We need a cover for the back of a pump's oil-filled crankcase, 6,000 a year. Through the opening behind it the fitter reaches the connecting rods.

Positions are from the crankshaft's axis, seen on the joint face:
- The opening is 107 mm wide and 94 mm high, with 17.5 mm corners. The case's flat rim around it is 4 mm wide at the sides, where it is narrowest. The turning rods and their screws stay 12 mm inside the joint.
- Four M6 threads, 16 mm deep, at 56 mm to each side and 45 mm up and down.
- An oil sight gauge, M20 × 1.5, on the axis's level. It needs 10 mm of thread.
- A G1/4 drain plug with a 13.5 × 2 mm O-ring. It must empty the case to within 3 mm of its floor, which is 47 mm down.
- The mounting rails come up to 53 mm below the axis.
- Behind the joint there are 28 mm, gauge and plug included. The gauge, on its gasket, stands 8.75 mm off its boss, the plug less.

Splashed oil inside, spray outside, no pressure to speak of.

Nothing loads this cover but its own screws, so it can be thin. I die-cast it in A380 aluminium with a 5 mm flange and a 3 mm wall dished out to 17 mm. The dish stiffens the wall and gives depth for the threads: both bosses reach inward, and stand only 2 mm proud of the dish.

The gauge sits at shaft level, the drain 39 mm below it. The drain's core hole comes to about 2 mm above the floor.

An O-ring of 120 × 2 mm seals the joint. Its groove, 2.6 mm wide and 1.5 mm deep, follows the opening, its middle 2 mm outside the edge. It is milled in the same face as the joint, so the case needs only a flat surface. The flange extends 51.5 mm below the axis and clears the rails. Casting draft is on all walls, and the faces that seal are machined.

The model, in CadQuery:

```python
"""Rear cover."""

import cadquery as cq

STOCK = 0.5  # on die-cast faces that are machined
ROOM = (53.5, 47, 17.5)
REAR_SCREW = (56, 45)
COVER_T = 5
LID, DISH, DISH_WALL, PORT_TOP, PORT_FOOT = (116, 103), 17, 3, 19, 9
CORD_OFFSET = 2
CORD_GROOVE = (2.6, 1.5)
GAUGE, DRAIN = (0, 20, 1.5, 29), (-39, 13.16, 1.337, 23)  # height, thread, pitch, boss: M20 x 1.5 and G1/4


def spin(y, *points):
    """Revolves (radius, height) points about the vertical axis at y."""
    return cq.Workplane("XZ", origin=(0, y, 0)).polyline(points).close().revolve(360, (0, 0, 0), (0, 1, 0))


def bore(y, steps):
    """A stepped hole down from the top of a port, from (diameter, depth) steps."""
    hole = cq.Workplane(origin=(0, y, PORT_TOP))
    for d, depth in steps:
        hole = hole.moveTo(0, 0).circle(d / 2).extrude(-depth)
    return hole


def room_mouth(offset):
    w, h, r = ROOM
    return cq.Sketch().rect(2 * (w + offset), 2 * (h + offset)).vertices().fillet(r + offset).reset()


def rear_cover_casting():
    lid = (
        cq.Sketch()
        .rect(*LID)
        .vertices()
        .fillet(12)
        .reset()
        .rarray(2 * REAR_SCREW[0], 2 * REAR_SCREW[1], 2, 2)
        .circle(6)
        .reset()
        .clean()
    )
    part = cq.Workplane(origin=(0, 0, -STOCK)).placeSketch(lid).extrude(COVER_T + STOCK, taper=3)
    dish = (
        cq.Workplane(origin=(0, 0, COVER_T))
        .placeSketch(room_mouth(0))
        .extrude(DISH - COVER_T, taper=10)
        .faces(">Z")
        .edges()
        .fillet(4)
    )
    part = part.union(dish)
    for z, _, _, boss in (GAUGE, DRAIN):
        part = part.union(
            spin(z, (0, COVER_T), (boss / 2 + 0.3, COVER_T), (boss / 2 - 0.2, PORT_TOP + STOCK), (0, PORT_TOP + STOCK))
        )
    hollow = (
        cq.Workplane(origin=(0, 0, -STOCK))
        .placeSketch(room_mouth(-2))
        .extrude(DISH - DISH_WALL + STOCK, taper=10)
        .faces(">Z")
        .edges()
        .fillet(1.5)
    )
    part = part.cut(hollow)
    for z, d, pitch, boss in (GAUGE, DRAIN):
        r, hole = boss / 2, (d - pitch) / 2 - 0.3
        part = part.union(spin(z, (0, PORT_FOOT), (r - 1.3, PORT_FOOT), (r - 1, DISH - 1), (0, DISH - 1)))
        part = part.cut(
            spin(z, (0, -STOCK), (hole, -STOCK), (hole, PORT_FOOT), (hole - 0.4, PORT_TOP + STOCK), (0, PORT_TOP + STOCK))
        )
    screw_holes = (
        cq.Workplane(origin=(0, 0, -STOCK))
        .rarray(2 * REAR_SCREW[0], 2 * REAR_SCREW[1], 2, 2)
        .circle(3.5)
        .extrude(COVER_T + STOCK, taper=2)
    )
    return part.cut(screw_holes)


def make_rear_cover():
    width, depth = CORD_GROOVE
    machined = cq.Workplane().box(2 * LID[0], 2 * LID[1], PORT_TOP, centered=(True, True, False))
    groove = (
        cq.Workplane()
        .placeSketch(room_mouth(CORD_OFFSET + width / 2))
        .extrude(depth)
        .cut(cq.Workplane().placeSketch(room_mouth(CORD_OFFSET - width / 2)).extrude(depth))
    )
    return (
        rear_cover_casting()
        .intersect(machined)
        .cut(groove)
        .cut(bore(GAUGE[0], [(GAUGE[1], 11)]))
        .cut(
            bore(
                DRAIN[0],
                [(18.5, depth), (DRAIN[1], PORT_TOP - PORT_FOOT + 3.5), (round(DRAIN[1] - DRAIN[2], 1), PORT_TOP)],
            )
        )
    )


result = make_rear_cover()
```
